This piece joins a servo motor to its machine and holds the front bearing. Measure from the mounting face, positive into the motor.

Machine: 80 mm square, pilot 70 h7 standing 3 mm forward, four 6 mm holes on a 90 mm circle at the corners. Nothing else may stand proud of the face.

Shaft: a 20 x 35 x 7 lip seal in the pilot, and a 47 x 14 ball bearing from 6 to 20 mm with a DIN 472 circlip behind it. The bearing brings 490 N across, 210 N forward and 90 N rearward. Its outer ring must not creep at 100 °C.

Housing: its face is at 8 mm, with a 72 mm bore for a spigot and an O-ring of 1.5 cord. Four M4 x 12 socket screws at (-21.5, 34.5) and each quarter turn enter it from the front.

The coil heads begin 26 mm from the mounting face at 32 mm from the axis, and slope back to 28 mm at 24 mm from it. The film wedges between them don't slope: they reach forward to 26.5 mm over that whole width. The motor is IP65, and we build 20,000 a year.

Pilot, seal bore, bearing seat and spigot must share one axis, while the rest only ties them together. That suits a die casting in A380, turned where it fits something.

The bearing seat is 47.02 mm. Its 0.02 mm of play is filled with retaining compound, since a seat in aluminium loosens as it warms. A shoulder at 6 mm takes the forward thrust, and the circlip in a 49.5 mm groove takes the rearward.

The M4 heads lie in slots 5 mm deep, open to the side. That leaves 3 mm of metal under each head and the head 1 mm below the face.

The spigot is 4.5 mm long, with an O-ring groove that squeezes the cord by 20%. The hub behind the bearing ends at 25.7 mm, 0.8 mm short of the wedges, and its outer edge is cast with a 2 mm bevel, of which facing leaves 1.4 mm, to keep off the coil heads.

Pockets from both sides leave a web of about 4 mm between hub and rim, with four ribs in front and eight behind.

CAD program (build123d, mm):

```python
"""Front flange."""

import functools
import math
from build123d import *

FRAME = 80
FLANGE_T = 8
SCREW_X, SCREW_Y = 21.5, 34.5  # one screw a side; the top one is at -x
LEAD_IN = 0.5
STOCK = 0.6  # on machined faces
BORE_STOCK = 0.3  # at the mouth of a cored bore
DRAFT_OUT = 1.6
DRAFT_IN = 3
CAST_R, ROOT_R = 1, 0.8
SPIGOT_L = 4.5
SPIGOT_PLAY = 0.04
ORING_LAND, ORING_W, ORING_DEPTH = 1.2, 2, 1.2  # 20% squeeze
FRONT_BORE = 72
FLANGE_R = 5
PILOT_D, PILOT_H, PILOT_PLAY = 70, 3, 0.02
MOUNT_PCD, MOUNT_HOLE, MOUNT_SINK = 90, 6, 7.5
SCREW_SLOT_W, SCREW_SLOT_DEPTH = 8, 5
FACE_POCKET_ID, FACE_POCKET_OD, FACE_POCKET_Z = 42, 64, 0.5
FLANGE_WEB, FLANGE_RIB_W, FLANGE_HUB_D, FLANGE_RIM_ID = 4, 3, 55, 66
FLANGE_HUB_BEVEL = 2  # as cast; once faced, it keeps the hub about 1.8 from the coil heads
SEAL_D = 35
SEAL_DEPTH = 7.3
SEAL_STOP_D = 31
FRONT_BEARING = (20, 47, 14)  # 6204
GLUE_PLAY = 0.02  # its outer ring is bonded with retaining compound for 180 C, so that it can't creep in the warm seat
FRONT_BEARING_Z, FRONT_RELIEF_D, FRONT_RELIEF = 6, 40, 0.5
BORE_CLIP_T, BORE_CLIP_GROOVE, BORE_CLIP_SLOT, BORE_CLIP_EDGE = 1.75, 49.5, 1.85, 3.95  # DIN 472 47
BORE_CLIP_Z = FRONT_BEARING_Z + FRONT_BEARING[2]
FLANGE_HUB_Z = BORE_CLIP_Z + BORE_CLIP_T + BORE_CLIP_EDGE
CLEARANCE = {2: 2.2, 2.5: 2.7, 3: 3.4, 4: 4.5}


def lean(depth, angle):
    return depth * math.tan(math.radians(angle))


def polar(radius, angle):
    return radius * math.cos(math.radians(angle)), radius * math.sin(math.radians(angle))


def turned(points, angle):
    """Points (x, y) or (x, y, corner radius), turned about the origin."""
    c, s = polar(1, angle)
    return [(x * c - y * s, x * s + y * c, *rest) for x, y, *rest in points]


def around(points, count):
    return [p for k in range(count) for p in turned(points, 360 * k / count)]


def outline(points, plane=Plane.XY):
    """A face through the corners (x, y) or (x, y, corner radius)."""
    with BuildSketch(plane) as face:
        with BuildLine():
            Polyline(*[p[:2] for p in points], close=True)
        make_face()
        for radius in sorted({p[2] for p in points if len(p) > 2}):
            corners = [Vector(p[:2]) for p in points if p[2:] == (radius,)]
            fillet([v for v in face.vertices() if any((Vector(v) - c).length < 1e-4 for c in corners)], radius)
    return face.sketch


def section(points):
    """Half of a round piece's section, from (radius, z)."""
    return outline(points, Plane.XZ)


def bore_section(profile):
    """All that a boring tool takes out, from the profile that it leaves."""
    (r0, z0), (r1, z1) = profile[0], profile[-1]
    past = math.copysign(2 * STOCK, z1 - z0)
    return section([(0, z0 - past), (r0, z0 - past), *profile, (r1, z1 + past), (0, z1 + past)])


def spigot_profile(bore, z, way):
    """A spigot for that bore with its O-ring groove, from its root at z to its tip."""
    r, root = (bore - SPIGOT_PLAY) / 2, bore / 2 - ORING_DEPTH
    steps = [(r, 0), (r, ORING_LAND), (root, ORING_LAND), (root, ORING_LAND + ORING_W), (r, ORING_LAND + ORING_W), (r, SPIGOT_L - LEAD_IN), (r - LEAD_IN, SPIGOT_L)]
    return [(radius, z + way * along) for radius, along in steps]


SHIELD_SCREWS = around([(-SCREW_X, SCREW_Y)], 4)
MOUNT_HOLES = around([polar(MOUNT_PCD / 2, 45)], 4)
FLANGE_SEAT_R = (FRONT_BEARING[1] + GLUE_PLAY) / 2
FLANGE_BORE = [
    (SEAL_D / 2 + LEAD_IN, -PILOT_H), (SEAL_D / 2, -PILOT_H + 3 * LEAD_IN), (SEAL_D / 2, SEAL_DEPTH - PILOT_H), (SEAL_STOP_D / 2, SEAL_DEPTH - PILOT_H),
    (SEAL_STOP_D / 2, FRONT_BEARING_Z - FRONT_RELIEF), (FRONT_RELIEF_D / 2, FRONT_BEARING_Z - FRONT_RELIEF), (FRONT_RELIEF_D / 2, FRONT_BEARING_Z), (FLANGE_SEAT_R, FRONT_BEARING_Z),
    (FLANGE_SEAT_R, BORE_CLIP_Z + BORE_CLIP_T - BORE_CLIP_SLOT), (BORE_CLIP_GROOVE / 2, BORE_CLIP_Z + BORE_CLIP_T - BORE_CLIP_SLOT),
    (BORE_CLIP_GROOVE / 2, BORE_CLIP_Z + BORE_CLIP_T), (FLANGE_SEAT_R, BORE_CLIP_Z + BORE_CLIP_T),
    (FLANGE_SEAT_R, FLANGE_HUB_Z - LEAD_IN), (FLANGE_SEAT_R + LEAD_IN, FLANGE_HUB_Z)]
PILOT_R = (PILOT_D - PILOT_PLAY) / 2
PILOT_PROFILE = [(PILOT_R, 0), (PILOT_R, LEAD_IN - PILOT_H), (PILOT_R - LEAD_IN, -PILOT_H)]
FLANGE_SPIGOT = spigot_profile(FRONT_BORE, FLANGE_T, 1)
FLANGE_CORE_Z = SEAL_DEPTH - PILOT_H - STOCK  # where the cores of the two bores meet


@functools.cache
def flange_casting():
    front, rear, hub, rim = -PILOT_H - STOCK, FLANGE_T + STOCK, FLANGE_HUB_Z + STOCK, FLANGE_T + SPIGOT_L + STOCK
    web = FACE_POCKET_Z + FLANGE_WEB
    seal, stop, seat = SEAL_D / 2 - BORE_STOCK, SEAL_STOP_D / 2 - STOCK, FRONT_BEARING[1] / 2 - BORE_STOCK
    pilot, spigot, floor = PILOT_D / 2 + BORE_STOCK, FRONT_BORE / 2 + BORE_STOCK, FRONT_BEARING_Z + BORE_STOCK
    with BuildPart() as casting:
        with BuildSketch(Plane.XY.offset(rear)):
            RectangleRounded(FRAME, FRAME, FLANGE_R)
        extrude(amount=-FLANGE_T - 2 * STOCK, taper=DRAFT_OUT)
        Cylinder(PILOT_D / 2 - 1, 4 * FLANGE_T, mode=Mode.SUBTRACT)
        revolve(section([
            (stop, FLANGE_CORE_Z), (seal - lean(SEAL_DEPTH, 4), FLANGE_CORE_Z, STOCK), (seal, front),  # seal bore
            (FACE_POCKET_ID / 2, front), (FACE_POCKET_ID / 2 + 1, FACE_POCKET_Z, CAST_R), (FACE_POCKET_OD / 2 - 1, FACE_POCKET_Z, CAST_R), (FACE_POCKET_OD / 2, front),  # face pocket
            (pilot, front), (pilot + lean(PILOT_H, DRAFT_IN), -STOCK, STOCK), (spigot + 2, -STOCK), (spigot + 2, rear), (spigot + lean(SPIGOT_L, DRAFT_IN), rear, STOCK), (spigot, rim),
            (FLANGE_RIM_ID / 2, rim), (FLANGE_RIM_ID / 2 - lean(rim - web, 4), web, CAST_R), (FLANGE_HUB_D / 2 + lean(hub - web, 2.2), web, CAST_R), (FLANGE_HUB_D / 2, hub - FLANGE_HUB_BEVEL),  # inner pocket
            (FLANGE_HUB_D / 2 - FLANGE_HUB_BEVEL, hub), (seat, hub), (seat - lean(hub - floor, 2.2), floor, STOCK), (stop + lean(floor - FLANGE_CORE_Z, 6), floor)]), Axis.Z)  # bearing bore
        with BuildSketch(Plane.XY.offset(FACE_POCKET_Z + 0.5)):  # ribs across the face pocket
            with PolarLocations((FACE_POCKET_ID + FACE_POCKET_OD) / 4, 4, 45):
                Rectangle((FACE_POCKET_OD - FACE_POCKET_ID) / 2 + 2, FLANGE_RIB_W + 1)
        extrude(amount=-PILOT_H, taper=10)
        fillet(casting.edges(Select.NEW), ROOT_R)
        with BuildSketch(Plane.XY.offset(web - 0.5)):  # ribs from hub to rim
            with PolarLocations((FLANGE_HUB_D + FLANGE_RIM_ID) / 4, 8, 22.5):
                Rectangle((FLANGE_RIM_ID - FLANGE_HUB_D) / 2 + 2, FLANGE_RIB_W)
        extrude(amount=FLANGE_T - 1, taper=4)
        fillet(casting.edges(Select.NEW), ROOT_R)
    return casting.part


far = FRAME
with BuildPart() as flange:
    add(flange_casting())
    revolve(section([(far, 0), *PILOT_PROFILE, (0, -PILOT_H), (0, -2 * PILOT_H), (far, -2 * PILOT_H)]), Axis.Z, mode=Mode.SUBTRACT)
    between = (FLANGE_HUB_D + FLANGE_RIM_ID) / 4
    revolve(section([(far, FLANGE_T), *FLANGE_SPIGOT, (between, FLANGE_T + SPIGOT_L), (between, FLANGE_HUB_Z), (0, FLANGE_HUB_Z), (0, far), (far, far)]), Axis.Z, mode=Mode.SUBTRACT)
    revolve(bore_section(FLANGE_BORE), Axis.Z, mode=Mode.SUBTRACT)
    with Locations(*[(x, y, FLANGE_T) for x, y in MOUNT_HOLES]):
        CounterSinkHole(MOUNT_HOLE / 2, MOUNT_SINK / 2, FLANGE_T, 90)
    with BuildSketch():
        with Locations(*SHIELD_SCREWS):
            Circle(CLEARANCE[4] / 2)
    extrude(amount=FLANGE_T, mode=Mode.SUBTRACT)
    with BuildSketch():  # the screws' heads lie in slots that are open to the side
        with PolarLocations(0, 4):
            with Locations((-SCREW_X, SCREW_Y + SCREW_SLOT_W / 2)):
                SlotCenterToCenter(SCREW_SLOT_W, SCREW_SLOT_W, rotation=90)
    extrude(amount=SCREW_SLOT_DEPTH, mode=Mode.SUBTRACT)

result = flange.part
```
